This gear sits on a servo motor's shaft and drives the slewing axis of a welding robot.

All stations count from the motor's mounting face. The shaft is 19 mm thick and 36 mm long, with a 6 mm key and a shoulder at 5 mm. The wheel it drives has 96 teeth of module 1.5, 20° pressure angle, on a centre distance of 90 mm; its teeth lie between stations 23 and 35. The pocket round the shaft is 42 mm across and 38 mm deep.

The motor gives 4.8 N m continuously and 12 N m at peak, in both directions, at up to 4,600 rpm. The gear runs in grease and mustn't creep along the shaft. We build 3,000 robots a year, with one of these in each.

The centre distance fixes the teeth: 2 × 90/1.5 − 96 = 24. Their tips are 39 mm across, which leaves 1.5 mm all round in the pocket.

The toothed part is 14 mm wide, from station 22 to 36, and so overlaps the wheel by 1 mm at each side. At 12 N m the teeth push with 12/0.018 = 670 N. Over 12 mm of contact that bends them to about 110 MPa, which is low for case-hardened 16MnCr5. The hard case is there for wear, since every tooth meets the wheel four times per wheel turn.

A 31 mm hub fills the shaft back to its shoulder. It stays below the tooth roots, so the hob runs out freely. An M4 set screw in the hub, a quarter turn from the keyway, stops creep. The blank is turned, hobbed, broached and hardened, and the bore is ground last so that the teeth run true.

The model, in CadQuery:

```python
"""J1 pinion."""

import math
import cadquery as cq

BACKLASH = 0.06
MODULE, TEETH = 1.5, 24
START, GEAR_START, END = 5, 22, 36
HUB_D, BLANK_D, BORE_D = 31, 39, 19
EDGE = 0.3
KEY_WIDTH, KEY_DEPTH = 6, 2.8  # DIN 6885: width, depth in the hub
SCREW_D, SCREW_AT = 4, 11


def flank_angle(radius, pitch_radius, thickness):
    """Half the angle of a tooth at that radius."""
    base = pitch_radius * math.cos(math.radians(20))
    roll = [math.acos(min(base / r, 1)) for r in (pitch_radius, radius)]
    return thickness / 2 / pitch_radius + math.tan(roll[0]) - roll[0] - math.tan(roll[1]) + roll[1]


def tooth_gaps():
    """The ring around the teeth, to be cut from the blank."""
    pitch = MODULE * TEETH / 2
    root, tip = pitch - 1.25 * MODULE, pitch + 1.1 * MODULE
    foot = max(root, pitch * math.cos(math.radians(20)))
    radii = [root, foot, (foot + tip) / 2, tip]
    angles = [flank_angle(r, pitch, math.pi * MODULE / 2 - BACKLASH) for r in radii]

    def flank(k, side):
        turns = [2 * math.pi * k / TEETH + side * a for a in angles]
        return [(r * math.cos(t), r * math.sin(t)) for r, t in zip(radii, turns)]

    ring = (
        cq.Workplane("XY", origin=(0, 0, GEAR_START))
        .circle(MODULE * (TEETH / 2 + 3))
        .moveTo(*flank(0, -1)[0])
    )
    for k in range(TEETH):
        rising, falling = flank(k, -1), flank(k, 1)
        if k:
            ring = ring.lineTo(*rising[0])
        ring = (
            ring.lineTo(*rising[1])
            .threePointArc(rising[2], rising[3])
            .lineTo(*falling[3])
            .threePointArc(falling[2], falling[1])
            .lineTo(*falling[0])
        )
    return ring.close().extrude(END - GEAR_START)


hub_r, blank_r, bore_r = HUB_D / 2, BLANK_D / 2, BORE_D / 2

blank = (
    cq.Workplane("XZ")
    .polyline([
        (hub_r - EDGE, START),
        (hub_r, START + EDGE),
        (hub_r, GEAR_START),
        (blank_r - EDGE, GEAR_START),
        (blank_r, GEAR_START + EDGE),
        (blank_r, END - EDGE),
        (blank_r - EDGE, END),
        (bore_r + EDGE, END),
        (bore_r, END - EDGE),
        (bore_r, START + EDGE),
        (bore_r + EDGE, START),
    ])
    .close()
    .revolve(360, (0, 0, 0), (0, 1, 0))
)

keyway = (
    cq.Workplane("XY", origin=(0, 0, START - 1))
    .rect(bore_r + KEY_DEPTH, KEY_WIDTH, centered=(False, True))
    .extrude(END - START + 2)
)

# The set screw in the pinion's hub, a quarter turn from its key
set_screw_hole = (
    cq.Workplane("XZ", origin=(0, 0, SCREW_AT))
    .circle(SCREW_D / 2)
    .extrude(-(hub_r + 1))
)

result = blank.cut(tooth_gaps()).cut(keyway).cut(set_screw_hole)
```
